- Quantity: 100,000 a year, one per robot vacuum.
- Purpose: lets dusty air up into the dust bin while the fan runs, and closes the opening when it stops, so that dust stays in when the bin is lifted out.
- The opening in the bin's flat floor is 62 mm wide and 8.4 front to back.
- Hinge axis: 1.8 mm ahead of the opening and 2.2 above the floor.
- The hinge uses two 2 x 10 mm knurled pins, in 2.4 mm eyes that begin 32.6 mm to each side of the middle.
- The bin's front wall is 2.5 mm ahead of the axis.
- Up to 1,200 Pa of suction is available, and no spring or drive.
- It must fall shut by itself, from any position that it can reach.

Only air lifts it and only weight shuts it, so it is a light plate: ABS, 65 by 13 mm and 1.2 thick, injection moulded. It laps the opening by 1.5 mm at each end and 2.8 behind.

The blade weighs 1.1 g, or 10 mN. Air on the 521 mm² opening lifts it at about 10 mN × 6.5 / (521 mm² × 6) = 21 Pa, a small share of the suction.

At each end is a knuckle 7.2 mm long, of 2.1 radius, which clears the front wall by 0.4. A pin is pressed 6 mm into it, 0.02 tight, and its free end turns in the eye. The plate hangs low on the knuckles, so it lies flat on the floor.

Two fins near the hinge meet the front wall when the flap has opened by 60 degrees. Past upright it could stay open; from 60 it always falls back.

The model, in OpenSCAD:

```openscad
// Inlet flap. Its origin lies on its hinge; a fin meets the bin's front wall when the air has lifted it.

$fn = 96;

SHELL_DRAFT = 1.0;  // faces that are seen
LIGHT_PRESS = 0.02;
PIN_D = 2;
BIN_Y = [-38, 86.5];
BIN_Z = [14.7, 65];
BIN_WALL = 2.2;
BIN_STEP_Z = 32.1;
HANDLE_PIN_L = 10;
FLAP_X = 32.5;
FLAP_Y = -32.8;
FLAP_R = 2.1;
FLAP_T = 1.2;
FLAP_REACH = 13;
FLAP_OPEN = 60;
// it swings on two pins, HANDLE_PIN_L long, which stand out by 4 at its ends
FLAP_KNUCKLE = 7.2;
FLAP_PIN_X = FLAP_X + 4 - HANDLE_PIN_L;

function polar(radius, degrees) = radius * [cos(degrees), sin(degrees)];

// How far the bin's inner wall lies inside its outline, at height z.
function bin_inside(z) = BIN_WALL + (BIN_Z[1] - z) * tan(SHELL_DRAFT);

FLAP_Z = BIN_STEP_Z + BIN_WALL + FLAP_R + 0.1;

wall = BIN_Y[0] + bin_inside(FLAP_Z + 4.7) - FLAP_Y;
fin = polar(5, acos(wall / 5) - FLAP_OPEN);
under = -FLAP_R - 0.1;

module both() {
    children();
    mirror([1, 0, 0]) children();
}

// An outline drawn in y and z, extruded from x0 to x1.
module along_x(x0, x1) {
    translate([x0, 0, 0])
        rotate([90, 0, 90])
            linear_extrude(x1 - x0) children();
}

// The chamfer at the mouth z of a bore that runs down.
module lead_in(z, d, size = 0.3) {
    translate([0, 0, z - size - 0.1])
        cylinder(h = size + 0.2, r1 = d / 2 - 0.1, r2 = d / 2 + size + 0.1);
}

module plate(corner = 0.5) {
    translate([0, 0, under])
        linear_extrude(FLAP_T)
            hull() {
                translate([-FLAP_X, 0]) square([2 * FLAP_X, FLAP_REACH - corner]);
                for (side = [-1, 1])
                    translate([side * (FLAP_X - corner), FLAP_REACH - corner]) circle(corner);
            }
}

module knuckle() {
    circle(FLAP_R);
    polygon([[0, 0], [0, under], [FLAP_R + 1.6, under], polar(FLAP_R, 25)]);
}

module pin() {
    d = PIN_D - LIGHT_PRESS;
    rotate([90, 0, 90]) {
        translate([0, 0, FLAP_PIN_X]) cylinder(h = FLAP_X - FLAP_PIN_X, d = d);
        lead_in(FLAP_X, d);
    }
}

difference() {
    union() {
        plate();
        both() along_x(FLAP_X - FLAP_KNUCKLE, FLAP_X) knuckle();
        both() along_x(14, 15.2)
            polygon([
                [0.6, under + 0.6],
                [fin[0] + 4, under + 0.6],
                [fin[0] + 1, fin[1] - 0.3],
                fin
            ]);
    }
    both() pin();
}
```
